- Datum: the lead's centre line at the outer face of a servo's end wall, x outward, mm.
- Purpose: keep pulls and bends on the lead away from its solder joints.
- Lead: three PVC-covered wires, Ø1.2 at 1.25 pitch, joined by a 0.6 web.
- Wall: 1.2 thick up to 1 above the centre line and 0.9 beyond, flush outside, with an opening 5.4 wide and 2.5 high that closes round the part from above and below.
- Inside, a circuit board begins 3.6 behind the wall, and the floor is 2.9 below the centre line.
- Load: 20 N pull, and repeated bending just outside the wall.
- Damp air, −10 to 50 °C.
- One per servo, 100,000 a year.

The pull has to pass from the PVC into the wall. TPU moulded directly over the lead fuses to the PVC, so there is no clamp to fit and nothing to slide.

A collar of 6.8 × 4.2 mm stands on each side of the wall, 0.9 mm thick. In a pull the inner one meets the thicker, lower part of the wall first, on about 9 mm²: 20 / 9 = 2.2 MPa. The inner collar ends well short of the board and clears the floor by 0.8 mm.

Between the collars the section is 5.4 × 2.8 mm. The opening is 0.3 mm lower, so closing the case squeezes the part and holds it still.

Outside, the sleeve runs on to 5 mm from the wall. It is soft enough to bend with the lead, which spreads the bend instead of creasing the wires at the wall's edge.

The part in build123d (millimetres):

```python
"""Strain relief. Moulded over the lead, to whose PVC it fuses. Its two collars lie either side of the case's end wall. The origin is under the middle of the case's base, z up; the brief's datum lies at x = 19.81, y = 0, z = 4."""

from math import radians, tan
from build123d import *

CASE_L = 40
CASE_W = 19.4
LOW_SEAM = 5
HIGH_SEAM = 26.3
DRAFT = 0.5
COVER_ROOM_L = 37.2
WIRE_D, WIRE_PITCH, WIRE_WEB, LEAD_Z = 1.2, 1.25, 0.6, 4
BOOT_L, BOOT_W, BOOT_H = 5, 5.4, 2.8
COLLAR_W, COLLAR_H, COLLAR_T = 6.8, 4.2, 0.9
SLOPE = tan(radians(DRAFT))
BASE_L, BASE_W = (size - 2 * SLOPE * (HIGH_SEAM - LOW_SEAM) for size in (CASE_L, CASE_W))


def across_lead(x, width, height, radius=0.6):
    """A rounded section of the strain relief, square to the lead."""
    with BuildSketch(Plane.YZ.offset(x)) as outline:
        with Locations((0, LEAD_Z)):
            RectangleRounded(width, height, radius)
    return outline.sketch


def lead_stretch(reach):
    """The flat lead where it passes the case's end wall, reach to either side."""
    with BuildPart() as lead:
        with BuildSketch(Plane.YZ.offset(BASE_L / 2)):
            with Locations((0, LEAD_Z)):
                Rectangle(2 * WIRE_PITCH, WIRE_WEB)
                with GridLocations(WIRE_PITCH, 1, 3, 1):
                    Circle(WIRE_D / 2)
        extrude(amount=reach, both=True)
    return lead.part


outside, inside = BASE_L / 2 + 0.02, COVER_ROOM_L / 2 - 0.05
with BuildPart() as boot:
    extrude(across_lead(inside, BOOT_W, BOOT_H), amount=BASE_L / 2 + BOOT_L - inside)
    fillet(boot.edges().group_by(Axis.X)[-1], 0.3)
    extrude(across_lead(outside, COLLAR_W, COLLAR_H), amount=COLLAR_T)
    extrude(across_lead(inside, COLLAR_W, COLLAR_H), amount=-COLLAR_T)
    add(lead_stretch(BOOT_L), mode=Mode.SUBTRACT)

result = boot.part
```
